Fitters nudge a hanging pane sideways with a ratchet. This screw turns in the moving slide and works against a nut fixed to the head. Distances are from the middle of the slide.

- Two bushes, 15.1 mm bore, have their outer faces at 105.8 mm on each side and their inner ends at 92.4 mm. They are pressed into 20 mm holes in the slide's ears once the screw is in.
- The nut is made to match, 30 mm long and 24 mm outside. The slide moves 50 mm each way.
- One end: a 16 mm long collar on a 15 mm journal, held by a 5 mm cross pin.
- Drive end: a 2.5 mm washer and a 7 mm thin nut M14 × 1.5 take the thrust one way; the collar and its pin take it the other way. Behind the nut comes a coupling with a 12 mm bore, 30 mm deep, its face at 118 mm and its 5 mm cross pin at 130 mm.
- Push: up to 0.8 kN. It must hold when released.
- 150 a year.

An M18 × 2.5 thread moves the slide 2.5 mm a turn. Its lead angle is about 2.8°, so the pane cannot drive it back. The nut's thread is about 15.3 mm across its crests, so the 14.95 mm journals and the smaller drive end pass through the nut, and the screw can be fitted from one side, before the bushes.

The thread is 184 mm long, from −92 to +92 mm. The nut needs only 65 mm each way. Beyond the driven journal come 12.5 mm of M14 × 1.5 for the thrust nut and a plain end of 11.95 mm for the coupling. The coupling's pin thus carries torque alone. Two 5 mm cross holes, at −114 and +130 mm, take the pins.

All steps share one axis, so the screw is turned from C45 bar. The thread is left bare and greased.

The model, in CadQuery:

```python
"""Shift screw. It stands along z with its drive end up; z = 0 is its collar end, at -122 mm from the middle of the slide."""

import cadquery as cq

edge_break = 0.5
screw_journal = 14.95
tail_thread = 14
tail_inset = 1
coupling_pin_z = 12
cross_pin_d = 5
coupling_hole = 12
coupling_gap = 0.5
screw_tail = [(tail_thread, 12.5), (coupling_hole - 0.05, 24)]
coupling_from = screw_tail[0][1] - tail_inset + coupling_gap
shift_thread = 18
ear_y = 92
ear_t = 12
screw_collar_l = 16
shift_screw_steps = [(screw_journal, ear_t + 2 + screw_collar_l), (shift_thread, 2 * ear_y), (screw_journal, ear_t + 2 - tail_inset), *screw_tail]


def contour(steps):
    """Radius and height along a stepped shaft, with each open edge broken."""
    points, z = [], 0
    for k, (d, length) in enumerate(steps):
        for end, other, way in ((z, k - 1, 1), (z + length, k + 1, -1)):
            proud = not 0 <= other < len(steps) or d - steps[other][0] > 3 * edge_break
            corner = [(d / 2 - edge_break, end), (d / 2, end + way * edge_break)] if proud else [(d / 2, end)]
            points += corner[::way]
        z += length
    return points


def turned(steps):
    length = sum(step for _, step in steps)
    return (
        cq.Workplane("XZ")
        .polyline(contour(steps) + [(0, length), (0, 0)])
        .close()
        .revolve(360, (0, 0, 0), (0, 1, 0))
    )


ends = (screw_collar_l / 2, shift_screw_steps[0][1] + 2 * ear_y + ear_t + 2 + coupling_from + coupling_pin_z)

cross_holes = (
    cq.Workplane("YZ")
    .pushPoints([(0, z) for z in ends])
    .circle(cross_pin_d / 2)
    .extrude(shift_thread, both=True)
)

result = turned(shift_screw_steps).cut(cross_holes)
```
